At the quadcopter's tail three antennas need a home: a video antenna on a 3 mm stem, pointing up and 45° back, a receiver's T-shaped antenna about 3 x 6 mm in section, whose lead drops down, and one on a 5 mm square foot. The piece stands on the base plate, round two hexagonal standoffs 4.7 across flats, 28 mm apart and 25 tall, whose corners may point any way. The top plate closes the space above them and ends about 3.5 mm behind their line. Propellers of 63.5 radius turn round points 25.5 behind that line and 90 to each side. Build 200 a year.

It needs no screws: two sleeves push down over the standoffs. A standoff measures 5.4 across its corners and the sleeves' bores are round, 5.2, and open by 3.4 toward the nose. So they spring and grip however the hexagon stands. They are 24.7 tall, just under the top plate.

Nylon gives that spring, and printing the piece on its sole puts it along the layers.

Two wings, 2.8 thick, run back from the sleeves and meet on the centre line, where they carry the video antenna's tube. Its bore is 3.2 with a funnel at the mouth, it is slit along its length, and two beads keep a cable tie from slipping. The slit is 1 wide, so that the tie can clamp the stem: closing it takes 1/π = 0.32 off the bore, down to 2.88, and the 3 mm stem is gripped before that. A 3.5 bore with a 0.5 slit would close only to 3.34 and leave the stem loose.

On the left, a channel 3.7 x 6.4 inside takes the T antenna, with a 1.6 slit below for its lead. It ends more than 5 mm short of the propeller's circle. On the right is a 5.2 square socket. The necks of both are hollowed from below.

CAD program (CadQuery, mm):

```python
"""Antenna mount. The origin lies on the base plate, between the rear standoffs."""

import math
import cadquery as cq

ARM_T = 6
BASE_T = 3
BRACE_T = 2.5
UPRIGHT_L = 25
CUP_H = 3
BRACE_Z = CUP_H
ARM_Z = BRACE_Z + BRACE_T
BASE_Z = ARM_Z + ARM_T
BAY_Z = BASE_Z + BASE_T
PRINT_PLAY = 0.3  # a printed piece on its seat
SLEEVE_BORE = 5.2  # round and open on one side, so that it springs over a standoff's corners however they stand
LEAD_IN = 0.4
REAR_POST = (-41.5, 14)
WING_SWEEP, WING_T, WING_H = 25, 2.8, 22.5
SLEEVE_R, SLEEVE_H, SLEEVE_MOUTH = 3.9, UPRIGHT_L - PRINT_PLAY, 3.4
TUBE_TIP, TUBE_LEAN, TUBE_L = (-67.7, 52.3), 45, 38
TUBE_D, TUBE_BORE, TUBE_FUNNEL_D, TUBE_SLIT = 8.4, 3.2, 5.5, 1  # the slit can close the bore to 2.88, so that a tie clamps a 3 mm stem
BEAD_D, BEAD_W, BEAD_PITCH = 9.4, 2.4, 6.5
CHANNEL_A, CHANNEL_B, CHANNEL_H, CHANNEL_NECK_A = (-18, 0.6), (9.5, 17.2), 10.4, (-14.3, -4.5)
CHANNEL_WALL, CHANNEL_SLIT = 2, 1.6  # the wall's thickness, and the width of the slit for the lead
SOCKET_A, SOCKET_B, SOCKET_H, SOCKET_NECK_H, SOCKET_BORE = (-12, -2.9), (7.2, 15.6), 15, 9.6, 5.2
TAIL_CORNER, TAIL_EDGE = 0.9, 0.6
NECKS = [(1, CHANNEL_NECK_A, CHANNEL_B[0], CHANNEL_H), (-1, SOCKET_A, SOCKET_B[0], SOCKET_NECK_H)]  # wing, a, b, height
NECK_WALL = 2.4  # both necks are hollowed from below


def raised(block, edge):
    """A block with its upper edges rounded."""
    return block.faces(">Z").edges().fillet(edge)


def sleeve_bore(length):
    """The seat of a standoff, along z from 0, with a lead-in at each end."""
    radius = SLEEVE_BORE / 2
    return (
        cq.Workplane("XZ")
        .polyline([(0, 0), (radius + LEAD_IN, 0), (radius, LEAD_IN), (radius, length - LEAD_IN), (radius + LEAD_IN, length), (0, length)])
        .close()
        .revolve(360, (0, 0), (0, 1))
    )


def wing(side, xs, ys, height):
    """A block on a rectangle in plan between two a and two b of the antenna mount's left (1) or right (-1) wing."""
    s, c = math.sin(math.radians(WING_SWEEP)), math.cos(math.radians(WING_SWEEP))
    corners = [(xs[0], ys[0]), (xs[1], ys[0]), (xs[1], ys[1]), (xs[0], ys[1])]
    points = [(a * s - b * c, side * (REAR_POST[1] + a * c + b * s)) for a, b in corners]
    return cq.Workplane("XY").polyline(points).close().extrude(height)


def tube_tip():
    """The antenna tube's mouth, with z pointing down the tube."""
    lean = math.radians(TUBE_LEAN)
    return cq.Plane(
        origin=(TUBE_TIP[0] - REAR_POST[0], 0, TUBE_TIP[1] - BAY_Z),
        xDir=(math.cos(lean), 0, math.sin(lean)),
        normal=(math.sin(lean), 0, -math.cos(lean)),
    )


sweep = math.radians(WING_SWEEP)
wing_l = REAR_POST[1] / math.cos(sweep)
apex = -wing_l * math.sin(sweep)
tip = tube_tip()
posts = [(0, REAR_POST[1]), (0, -REAR_POST[1])]

# tube for the video antenna, with two beads that keep a tie
part = cq.Workplane(tip).circle(TUBE_D / 2).extrude(TUBE_L)
for k in (0, 1):
    bead = (
        cq.Workplane(tip)
        .workplane(offset=k * BEAD_PITCH)
        .circle(BEAD_D / 2)
        .extrude(BEAD_W)
        .edges("%CIRCLE")
        .chamfer((BEAD_D - TUBE_D) / 2 + 0.1)
    )
    part = part.union(bead)
ahead = (
    cq.Workplane("XY")
    .polyline([(apex, 0), (0, REAR_POST[1]), (wing_l, 0), (0, -REAR_POST[1])])
    .close()
    .extrude(2 * SLEEVE_H)
)
part = part.cut(ahead)

rear = WING_T / math.cos(sweep)
wings = (
    cq.Workplane("XY")
    .polyline([(apex, 0), (0, REAR_POST[1]), (-rear, REAR_POST[1]), (apex - rear, 0), (-rear, -REAR_POST[1]), (0, -REAR_POST[1])])
    .close()
    .extrude(WING_H)
)
part = part.union(raised(wings, TAIL_EDGE))
part = part.union(cq.Workplane("XY").pushPoints(posts).circle(SLEEVE_R).extrude(SLEEVE_H))

# for the receiver's antenna, on its neck
channel = (
    wing(1, CHANNEL_A, CHANNEL_B, CHANNEL_H)
    .union(wing(1, CHANNEL_NECK_A, (WING_T / 2, CHANNEL_B[0] + 1), CHANNEL_H))
    .edges("|Z")
    .fillet(TAIL_CORNER)
)
part = part.union(raised(channel, TAIL_EDGE))

socket = wing(-1, SOCKET_A, SOCKET_B, SOCKET_H).edges("|Z").fillet(TAIL_CORNER)
part = part.union(raised(socket, TAIL_EDGE))
part = part.union(wing(-1, (SOCKET_A[0], SOCKET_A[1] - TAIL_CORNER), (WING_T / 2, SOCKET_B[0] + 1), SOCKET_NECK_H))
a, b = sum(SOCKET_A) / 2, sum(SOCKET_B) / 2
part = part.cut(
    wing(-1, (a - SOCKET_BORE / 2, a + SOCKET_BORE / 2), (b - SOCKET_BORE / 2, b + SOCKET_BORE / 2), SOCKET_H)
)

through, b = (CHANNEL_A[0] - 1, CHANNEL_A[1] + 1), sum(CHANNEL_B) / 2
part = part.cut(
    wing(1, through, (CHANNEL_B[0] + CHANNEL_WALL, CHANNEL_B[1] - CHANNEL_WALL), CHANNEL_H - 2 * CHANNEL_WALL)
    .translate((0, 0, CHANNEL_WALL))
)
part = part.cut(wing(1, through, (b - CHANNEL_SLIT / 2, b + CHANNEL_SLIT / 2), CHANNEL_WALL))

for side, neck_a, neck_b, height in NECKS:
    pocket = wing(side, (neck_a[0] + NECK_WALL, neck_a[1] - NECK_WALL), (WING_T, neck_b - LEAD_IN), height - NECK_WALL)
    part = part.cut(pocket.edges("|Z").fillet(TAIL_CORNER))

# the sleeves are open toward the nose
seat = sleeve_bore(SLEEVE_H)
mouth = cq.Workplane("XY").box(SLEEVE_R, SLEEVE_MOUTH, SLEEVE_H, centered=(False, True, False))
for x, y in posts:
    part = part.cut(seat.translate((x, y, 0))).cut(mouth.translate((x, y, 0)))

part = part.cut(cq.Workplane(tip).circle(TUBE_BORE / 2).extrude(TUBE_L))
part = part.cut(cq.Workplane(tip).center(BEAD_D / 2, 0).rect(BEAD_D, TUBE_SLIT).extrude(TUBE_L))
funnel = cq.Solid.makeCone(TUBE_FUNNEL_D / 2, 0, TUBE_FUNNEL_D / 2, tip.origin, tip.zDir)
part = part.cut(cq.Workplane(obj=funnel))

result = part
```
